The robot's base has a curved track in which a steel stop slider moves. I need the piece that keeps the slider from tipping out.

Radii are from the turning axis, heights from the track's floor, angles from the track's middle.

- Slider's shoe: radius 200 to 227, 25 high, about 154 long.
- Its horn rises from the shoe's middle to height 62, at radius 204 to 223, and is 11° wide.
- The slider swings 12.5° each way, then up to 13.5° more while it crushes a buffer.
- The track's floor ends at about 33° each way; the buffers' beds beyond it lie 1 mm lower.
- Iron seats at height 25.3 on both sides of the track, out to about ±39°.
- A flange of radius 185 turns just inside; the outer wall allows radius 242. A lug passes at height 43.

In a crash the horn is pushed with 76 kN, 41 mm above the buffer's line. Greased, indoors. 200 a year.

The push tips the shoe with 76 kN × 41 mm, so its trailing end lifts with about 76 × 41 / 154 = 20 kN at first. As the buffer folds, the shoe's front runs out over the lower bed. At full crush only about 104 mm of the shoe lies between the floor's edge and the trailing end, and the lift is 76 × 41 / 104 = 30 kN. A flat plate across both seats can hold that. I laser-cut it from 8 mm S355, drill it in a jig and zinc-plate it. Its top lies at height 33.3, clear of the lug.

The horn needs a slot. At full crush its far edge stands at 12.5 + 13.5 + 5.5 = 31.5°, so the slot runs to 32° each way and then rounds off. It spans radius 203.5 to 223.5, which leaves 0.5 mm beside the horn and a lip of 3.5 mm over each edge of the shoe.

Ten M6 screws hold the plate, five on each side. During the crush the trailing end travels from about −9° to +5°, so six of the screws stand at 0° and ±10°, where the lift acts. The other four hold the ends at ±29°.

Each side of the plate takes 15 kN at the shoe's edge, 13 mm from the plate's rim, but its screws stand only 6 mm from that rim. They are pulled with 15 × 13 / 6 = 33 kN, about 16 kN for each of the two nearest. It is worse a moment earlier, when the trailing end passes the screws at 0°. The lift is then 76 × 41 / 121 = 26 kN, and one screw on each side takes nearly all of 13 × 13 / 6 = 28 kN. An M6 screw breaks at 16 kN in class 8.8 and at about 24 kN in class 12.9, so the plate as drawn does not hold. All ten screws must be M8 of class 12.9, which bears 35 kN before it stretches. The plate then needs 9 mm holes, and the seats M8 threads. The heads end at height 41.3, under the lug, and stay 1.5 mm clear of the flange and the outer wall. The screws are renewed with the buffer after a crash.

The part in build123d (millimetres):

```python
"""Slider keeper. Its underside lies on z = 0, which is height 25.3 over the track's floor; the track's middle lies along +x."""

import math
from collections import namedtuple
from build123d import *

def at(z, turn=0):
    return Pos(0, 0, z) * Rot(0, 0, turn)


PITCH = {3: 0.5, 4: 0.7, 5: 0.8, 6: 1, 8: 1.25, 10: 1.5, 12: 1.75, 16: 1.5, 20: 2.5}
CLEARANCE = {3: 3.4, 4: 4.5, 5: 5.5, 6: 6.6, 8: 9, 10: 11, 12: 13.5, 16: 16.5, 20: 22}
TAP_DRILL = {3: 2.5, 4: 3.3, 5: 4.2, 6: 5, 8: 6.8, 10: 8.5, 12: 10.2, 16: 14.5, 20: 17.5}
POINT = 0.3  # length of a drill's point, in diameters
STOCK = 3  # machining stock on castings
Hole = namedtuple("Hole", "place kind d depth")  # it goes from its place toward -z
Seat = namedtuple("Seat", "place d depth clear over lead boss", defaults=[0, 0, STOCK + 1, 0, False])  # a round face or bore; clear: the diameter that is open already, or the boss that stays
Flat = namedtuple("Flat", "place length width")  # a milled pad
Slot = namedtuple("Slot", "place length width depth over", defaults=[0.5])  # round-ended; its floor lies on the place


def drilled(places, d, depth):
    return [Hole(p, "drill", d, depth) for p in places]


def cleared(places, size, depth):
    return drilled(places, CLEARANCE[size], depth)


def pilot_of(hole):
    """Diameter and full depth of the drill that goes first."""
    if hole.kind == "tap":
        return TAP_DRILL[hole.d], hole.depth + 2.5 * PITCH[hole.d]
    return (hole.d - (0.1 if hole.d < 13 else 0.5), hole.depth + 1) if hole.kind == "ream" else (hole.d, hole.depth)


def section(points):
    with BuildSketch(Plane.XZ) as half:
        Polygon(*points, align=None)
    return half.sketch


def spun(place, points):
    """The solid of (radius, z) points about the z axis of a place."""
    return place * Solid.revolve(section(points).face(), 360, Axis.Z)


def block(x0, x1, y0, y1, z0, z1):
    return Solid.make_box(x1 - x0, y1 - y0, z1 - z0, Plane((x0, y0, z0)))


def cutter(feature):
    if isinstance(feature, Flat):
        return feature.place * block(-feature.length / 2, feature.length / 2, -feature.width / 2, feature.width / 2, 0, STOCK + 1)
    if isinstance(feature, Slot):
        with BuildSketch() as floor:
            SlotOverall(feature.length, feature.width)
        return feature.place * Solid.extrude(floor.face(), (0, 0, feature.depth + feature.over))
    r = feature.d / 2
    if isinstance(feature, Seat):
        inner, lead, depth = feature.clear / 2 * feature.boss, feature.lead, feature.depth
        if feature.boss:
            return spun(feature.place, [(inner, -depth), (r, -depth), (r, feature.over), (inner - lead, feature.over), (inner - lead, 0), (inner, -lead)])
        wall = [(r, -lead), (r + lead, 0), (r + lead, feature.over)] if lead else [(r, feature.over)]
        return spun(feature.place, [(0, -depth), (r, -depth), *wall, (0, feature.over)])
    d, depth = pilot_of(feature)
    d = feature.d if feature.kind == "ream" and feature.d < 13 else d
    shoulder = depth if feature.kind == "ream" else feature.depth
    step = [(d / 2, -shoulder)] * (shoulder < depth) + [(r, -shoulder)] if d < feature.d else []
    return spun(feature.place, [(0, -depth - POINT * d * (feature.kind != "sink")), (d / 2, -depth), *step, (r, 0.5), (0, 0.5)])


def cut(features):
    """Takes seats, pads, slots and holes out of the part that is being built."""
    for solid in (cutter(f) for f in features if not isinstance(f, Hole)):
        add(solid, mode=Mode.SUBTRACT)
    for kind in ("sink", "drill", "tap", "ream"):
        if solids := [cutter(f) for f in features if isinstance(f, Hole) and f.kind == kind]:
            add(solids, mode=Mode.SUBTRACT)


def sector(inner, outer, half, grow=0):
    """Part of a ring; its ends lie at that angle, each moved outward by grow."""
    ends = [polar(r, side * (half + math.degrees(math.asin(grow / r)))) for r in (inner, outer) for side in (-1, 1)]
    with BuildSketch() as outline:
        with BuildLine():
            ThreePointArc(ends[0], (inner, 0), ends[1])
            Line(ends[1], ends[3])
            ThreePointArc(ends[3], (outer, 0), ends[2])
            Line(ends[2], ends[0])
        make_face()
        fillet(outline.vertices(), 1)
    return outline.sketch


HORN_R = (204, 223)
KEEPER_THICK = 8
KEEPER_R = (187, 240)
KEEPER_HALF = 38
KEEPER_SLOT = 32
KEEPER_SCREWS = [Pos(*polar(r, angle)) for r in (KEEPER_R[0] + 6, KEEPER_R[1] - 6) for angle in (-29, -10, 0, 10, 29)]
KEEPER_HOLES = cleared([p * at(KEEPER_THICK) for p in KEEPER_SCREWS], 6, KEEPER_THICK + 1)


def arc_slot(inner, outer, half):
    with BuildSketch() as slot:
        with BuildLine(mode=Mode.PRIVATE) as track:
            CenterArc((0, 0), (inner + outer) / 2, -half, 2 * half)
        SlotArc(track.edge(), outer - inner)
    return slot.face()


def keeper_outline():
    with BuildSketch() as keeper:
        add(sector(*KEEPER_R, KEEPER_HALF))
        add(arc_slot(HORN_R[0] - 0.5, HORN_R[1] + 0.5, KEEPER_SLOT), mode=Mode.SUBTRACT)
    return keeper.sketch


outline = keeper_outline()
thickness = KEEPER_THICK
holes = KEEPER_HOLES

with BuildPart() as sheet:
    extrude(outline, thickness)
    cut(holes)

result = sheet.part
```
